- A sliding strip that runs inside a column's slot, behind its lips, and draws a lift carriage against the column.
- Slot, measured from the column's face: mouth 6.2 mm wide, lips 1.8 thick. Behind them it is 11 wide down to 3.45 deep, then narrows at 45 degrees to the floor at 6.1.
- Carriage: two M3 threads, 35 mm apart along the slot, facing the column. The screws come from the slot's side and set the play. A key reaches them through the column.
- Pull: about 15 N in use, 190 N if someone leans on the arm. Speed 15 mm/s, dry, on anodised aluminium.
- 200 a year.

Dry sliding on anodised aluminium calls for acetal. The strip is cut by laser from sheet, so the smooth skin becomes the sliding face.

The slot narrows toward its floor, and that limits the width. At 2.5 mm thickness the rear edge lies 4.33 mm deep, where the slot is 9.2 mm wide. 8.6 mm leaves 0.3 mm a side and still gives 1.2 mm of contact on each lip. Over 50 mm of length, less the rounded corners, that is 114 mm², or about 0.13 MPa in use and 1.7 MPa when someone leans.

The 3.4 mm holes are countersunk from the back, so the heads stay within the strip and the key finds them. The screws are set to leave 0.03 mm at the lips and are turned in as the face wears. The corners have a 3 mm radius, so they don't catch when the strip is slid in from the column's end. That leaves the end edges of the sliding face square, so they are broken lightly by hand after cutting and don't dig in.

The part in FreeCAD (millimetres):

```python
"""Gib. Runs behind the lips of a slot; z = 0 faces them."""

import FreeCAD as App
import Part
from FreeCAD import Vector

CLEAR = {2: 2.3, 2.9: 3.2, 3: 3.4, 3.9: 4.4, 4: 4.5, 5: 5.5}
SUNK_HEAD = 2.24  # ISO 10642: head across, in thread diameters
GIB_L = 50
GIB_W = 8.6
GIB_T = 2.5
GIB_PITCH = 35
GIB_HOLES = [(0, s * GIB_PITCH / 2) for s in (-1, 1)]
DOWN = Vector(0, 0, -1)


def disc(d, z0, z1, spots=((0, 0),)):
    return [Part.makeCylinder(d / 2, z1 - z0, Vector(x, y, z0)) for x, y in spots]


def countersinks(d, starts, way, down_to):
    """Cones of 90 degrees, d across at the face."""
    return [Part.makeCone(d / 2, down_to / 2, (d - down_to) / 2, p, way) for p in starts]


def level(spots, z):
    return [Vector(x, y, z) for x, y in spots]


gib = Part.makeBox(GIB_W, GIB_L, GIB_T, Vector(-GIB_W / 2, -GIB_L / 2, 0))
corners = [e for e in gib.Edges if abs(e.CenterOfMass.z - GIB_T / 2) < 1e-6]
gib = gib.makeFillet(3, corners)
for hole in disc(CLEAR[3], 0, GIB_T, GIB_HOLES):
    gib = gib.cut(hole)
for sink in countersinks(3 * SUNK_HEAD, level(GIB_HOLES, GIB_T), DOWN, 3):
    gib = gib.cut(sink)

result = gib.removeSplitter()
Part.show(result)
```
